Inside a pool robot's sealed housing two gearmotors lie end to end in open cradles. One part should hold both down and carry the circuit board above them.

Datum: the motors' common axis, at the robot's middle. Each motor is 37 mm in diameter and reaches from 30.5 to 110.5 mm out. From its inner end a bearing boss and two solder tabs stand out by up to 4 mm, none higher than 9.7 mm above the axis. Four screw posts stand 103 mm to either side, 24.3 mm ahead and behind, each topped by a steel ear whose upper face is 20.95 mm above the axis. In a jam an ear pushes up with 51 N. The board's underside belongs 30.25 mm above the axis, on four screws: 75 mm to either side, 22.2 mm ahead and 19.8 mm behind. The board is 1.6 mm thick, and all eight screws are thread-forming, 3.5 x 13 mm.

A pump motor, 52 mm in diameter, stands upright 42.2 mm ahead; leave a way for wires behind it. Three supply wires rise about 50 mm to the right, 30.7 mm ahead. Walls are 28.4 mm behind, 33.8 mm ahead and 115 mm to the sides. Dry and warm; 30,000 a year.

One plate can do both jobs because the four posts enclose both motors. It is injection moulded in PP-GF30, which stays stiff when the housing is warm, in a plain two-plate mould with every feature along the pull.

The plate is 216 mm long and 2.5 mm thick and lies on the four steel ears, so the same screws hold plate, ears and posts together against the 51 N.

Below it, four saddles 2.2 mm thick, cut to the motors' 18.5 mm radius, just touch each motor at two places; they keep it down but don't squeeze it. Two short ribs stand about 0.3 mm behind the motors' inner ends and keep them from sliding inward.

Above it, four posts 7.4 mm thick rise 6.8 mm to the board. They also reach a little below the plate, so that an 11.5 mm screw hole fits.

A bay 66 mm wide in the front edge clears the pump motor and lets the wires behind it up. Beside the bay the edge lies only 17.2 mm ahead of the axis, so the three supply wires rise in front of it.

The part in CadQuery (millimetres):

```python
"""Motor clamp. Holds both gearmotors in their cradles and their brackets on the posts, and carries the board.

x is to the right, y ahead, z up from the floor; the motors' common axis lies at y = -105.22, z = 92.25.
"""

from math import cos, radians, sin
import cadquery as cq

DRAFT = 0.7
THIN_WALL = 2.5
PILOT_D = 2.8
CLEAR_D = 4.0
PILOT_DEPTH = 11.5
WHEELBASE = 265
AXLE_Y = WHEELBASE / 2
WHEEL_R = 56.5
TRACK_T = 3.5
TRACK_RIB_H = 3
AXLE_Z = WHEEL_R + TRACK_T + TRACK_RIB_H
MODULE = 1.5
RING_TEETH = 64
DRIVE_TEETH = 20
MESH_ANGLE = 47  # degrees; the motor's shaft and then its axis lie ahead of the rear wheel's axle and above it, along a line that rises at this angle
DRIVE_REACH = MODULE * (RING_TEETH - DRIVE_TEETH) / 2
MESH_COS, MESH_SIN = cos(radians(MESH_ANGLE)), sin(radians(MESH_ANGLE))
DRIVE_Y, DRIVE_Z = -AXLE_Y + DRIVE_REACH * MESH_COS, AXLE_Z + DRIVE_REACH * MESH_SIN
MOTOR_FACE_X, MOTOR_R, MOTOR_L, MOTOR_OFFSET = 110.5, 18.5, 80, 7
MOTOR_Y, MOTOR_Z = DRIVE_Y + MOTOR_OFFSET * MESH_COS, DRIVE_Z + MOTOR_OFFSET * MESH_SIN
BRACKET_Z = 112
BRACKET_T = 1.2
CRADLE_XS = (36, 90)
CLAMP_Z, CLAMP_X, CLAMP_REACH = BRACKET_Z + BRACKET_T, 103, 24.3
CLAMP_SCREWS = [(x, MOTOR_Y + y) for x in (-CLAMP_X, CLAMP_X) for y in (-CLAMP_REACH, CLAMP_REACH)]
BOARD_Z = 122.5
BOARD_Y = -104
BOARD_HOLES = [(x, y) for x in (-75, 75) for y in (-21, 21)]
LEAD_BAY = [(-33, -96), (33, -96), (33, -60), (-33, -60)]  # in clamp and board, for the pump motor and the leads


def both_sides(points):
    """A half outline and its mirror image about the second axis."""
    return [*points, *[(-x, y) for x, y in points[::-1]]]


end, tail = CLAMP_X + 5, MOTOR_FACE_X - MOTOR_L - 0.3
posts = [(x, BOARD_Y + y) for x, y in BOARD_HOLES]

lead_bay = (
    cq.Workplane("XY", origin=(0, 0, CLAMP_Z - 1))
    .polyline(LEAD_BAY).close()
    .extrude(THIN_WALL + 2)
    .edges("|Z and <Y").fillet(4)
)
plate = (
    cq.Workplane("XY", origin=(0, 0, CLAMP_Z))
    .polyline(both_sides([(end, -133.3), (end, -74.5), (69, -74.5), (62, -88)])).close()
    .extrude(THIN_WALL)
    .edges("|Z").edges(">>Y[1]").fillet(5)
    .edges("|Z and >Y").fillet(3)
    .edges("|Z and <Y").fillet(1)
    .cut(lead_bay)
    .pushPoints(CLAMP_SCREWS)
    .circle(CLEAR_D / 2)
    .cutBlind(THIN_WALL)
)

# ribs that press on the gearboxes, and stops behind the motors' tails
rib_root = cq.Workplane("XY", origin=(0, 0, CLAMP_Z + 1))
rib_height = CLAMP_Z + 1 - (MOTOR_Z + 11)
gearbox_room = cq.Workplane("YZ").center(MOTOR_Y, MOTOR_Z).circle(MOTOR_R).extrude(120, both=True)
cradles = (
    rib_root
    .pushPoints(both_sides([(x, MOTOR_Y) for x in CRADLE_XS]))
    .rect(2.2, 30)
    .extrude(-rib_height, taper=DRAFT)
    .cut(gearbox_room)
)
stops = (
    rib_root
    .pushPoints(both_sides([(tail - 1.05, MOTOR_Y - 1)]))
    .rect(2.3, 18)
    .extrude(-rib_height, taper=DRAFT)
)

# the board's posts narrow both ways from the middle of the plate
post_root = cq.Workplane("XY", origin=(0, 0, CLAMP_Z + THIN_WALL / 2)).pushPoints(posts)
posts_up = post_root.circle(7.4 / 2).extrude(BOARD_Z - CLAMP_Z - THIN_WALL / 2, taper=DRAFT)
posts_down = post_root.circle(7.4 / 2).extrude(-5.4, taper=DRAFT)
pilots = (
    cq.Workplane("XY", origin=(0, 0, BOARD_Z + 0.1))
    .pushPoints(posts)
    .circle((PILOT_D + 0.1) / 2)
    .extrude(-(PILOT_DEPTH + 0.1), taper=0.6)
)

result = plate.union(cradles).union(stops).union(posts_up).union(posts_down).cut(pilots)
```
